- Covers a buffer tank 238 x 276 mm outside and carries the two electrical sockets. The run is watched through it.
- Datum: plate centre; x along the 238 mm side, y across.
- Guide tabs, 26 mm long in y and 6 mm thick, rise 14 mm above the tank's rim at (-114, -101) and (114, 115). At each end of a tab, a 3 mm radius fills the corner between tab and rim. Turned half round, the plate must come to rest on them.
- Socket collars with 13.8 mm spigots are cemented in at (-97.5, -122) and (97.5, 122).
- Knobs at x = ±97, y = 0: an 8 mm spigot 3 mm long, and an M4 screw from below.
- Skirts, 6 mm thick, are cemented underneath with inner faces at x = ±124 and y = ±141.
- Pulling the lid off takes 11 N at each socket.
- Footprint limit 340 x 340 mm. Warm, damp air below.
- 400 a year.

Clear acrylic, 6 mm thick and routed, lets the run be seen and takes the cemented collars and skirts.

The plate is 290 x 302 mm. It overhangs the skirts by 15 mm at the two ends, where fingers can lift it, and by 4 mm along the other sides.

The tab slots are 36 x 8 mm, with 3.6 mm of play at each end of the tab, where the slot is round, and 1 mm on each face. With the plate down on the rim, the tab's 3 mm root radius leaves 0.6 mm of that end play, so the slot can't be made shorter. The tabs are 14 mm unlike in y, so on a reversed plate 9 mm of each tab lies under solid sheet.

Collar holes are 14 mm, for a 0.1 mm cement gap. The knobs' seats are 8.3 mm wide and 3 mm deep, which leaves 3 mm for the screw to clamp.

A socket's 11 N acts 122 mm from the knob's line: 1,340 N mm. Over half the plate's length that gives 1,340 / (145 x 6² / 6) = 1.5 MPa.

The model, in build123d:

```python
"""Lid plate."""

from build123d import *

SHEET = 6
INNER_L = 222
TAB_Y = (101, 115)  # black end, red end: unlike, so that a reversed lid stops on the tabs before the plugs touch
JACK_X, JACK_Y = 97.5, 122
LID_L, LID_W, LID_R = 290, 302, 19
SLOT_L, SLOT_W = 36, 8
KNOB_X = 97
KNOB_CLEAR = 4.5
KNOB_SPIGOT_H = 3
KNOB_SEAT_D = 8.3
SPIGOT_D = 14
INNER_X = INNER_L / 2

with BuildPart() as part:
    with BuildSketch():
        RectangleRounded(LID_L, LID_W, LID_R)
        for side, tab_y in zip((-1, 1), TAB_Y):
            with Locations((side * (INNER_X + SHEET / 2), side * tab_y)):
                SlotOverall(SLOT_L, SLOT_W, rotation=90, mode=Mode.SUBTRACT)
            with Locations((side * JACK_X, side * JACK_Y)):
                Circle(SPIGOT_D / 2, mode=Mode.SUBTRACT)
    extrude(amount=SHEET)
    with Locations((-KNOB_X, 0, SHEET), (KNOB_X, 0, SHEET)):
        CounterBoreHole(KNOB_CLEAR / 2, KNOB_SEAT_D / 2, KNOB_SPIGOT_H)

result = part.part
```
